This wheel carries a workpiece pallet along a steel rail and fixes its height. Measure from the wheel's axis and mid-plane. The rail's face is 18.7 mm from the axis, with a 90° groove on the mid-plane, 8.6 mm wide at the face and lightly oiled. Two ball bearings, 8 x 19 x 6 mm, press into the wheel. A spacer holds their inner rings 2.0 mm apart; its flange between them is 15.4 mm across and 1 mm thick. The pocket round the wheel leaves 23 mm of radius and 8 mm each side of the mid-plane.

Expect 260 N radially and 61 N along the axis, at 1,165 rpm and 0 to 50 °C. Keep it light, with run-out at the flanks within 0.02 mm. We need 2,000 a year.

The groove sets the rim: 45° flanks that end in a 2 mm land at 44 mm diameter. The land's edges then just reach the groove's flanks 3.3 mm deep, and the rim doesn't bottom.

I turn it from acetal. It weighs about 18 g, where steel would weigh 100 g, and it is kind to the rail. One tool cuts both flanks in one pass, in the chucking that bores the first bearing seat, and the second is bored true to that one, which is how the run-out is held.

The wheel is 14 mm wide, as long as the bearings and spacer together. Its bores are 18.88 mm, 0.12 mm tight. Acetal grows by about 0.06 mm more than the steel bearing up to 50 °C, so half the grip remains. The web between the seats is 1.95 mm thick, just thinner than the spacer, so clamping the inner rings can't preload the bearings. Its 16 mm hole clears the spacer's flange.

CAD program (CadQuery, mm):

```python
"""V-wheel."""

import cadquery as cq

LEAD = 0.4
BEARING_D = 19
BEARING_W = 6
HUB_T = 2
WHEEL_W = 2 * BEARING_W + HUB_T
WHEEL_BORE, WHEEL_WEB_D = BEARING_D - 0.12, 16  # still tight at 50 C
WEB_T = HUB_T - 0.05  # the spacer alone sets the bearings apart, so the web can't preload them
V_D = 44
V_LAND = 2


def turned(half_section):
    """A solid about Z from corners (radius, z)."""
    return cq.Workplane("XZ").polyline(half_section).close().revolve(360, (0, 0), (0, 1))


rim = [(V_D / 2, V_LAND / 2), (V_D / 2 - (WHEEL_W - V_LAND) / 2, WHEEL_W / 2)]

half = rim + [(WHEEL_BORE / 2 + LEAD, WHEEL_W / 2), (WHEEL_BORE / 2, WHEEL_W / 2 - LEAD),
              (WHEEL_BORE / 2, WEB_T / 2), (WHEEL_WEB_D / 2, WEB_T / 2)]

result = turned(half + [(r, -z) for r, z in half[::-1]])
```
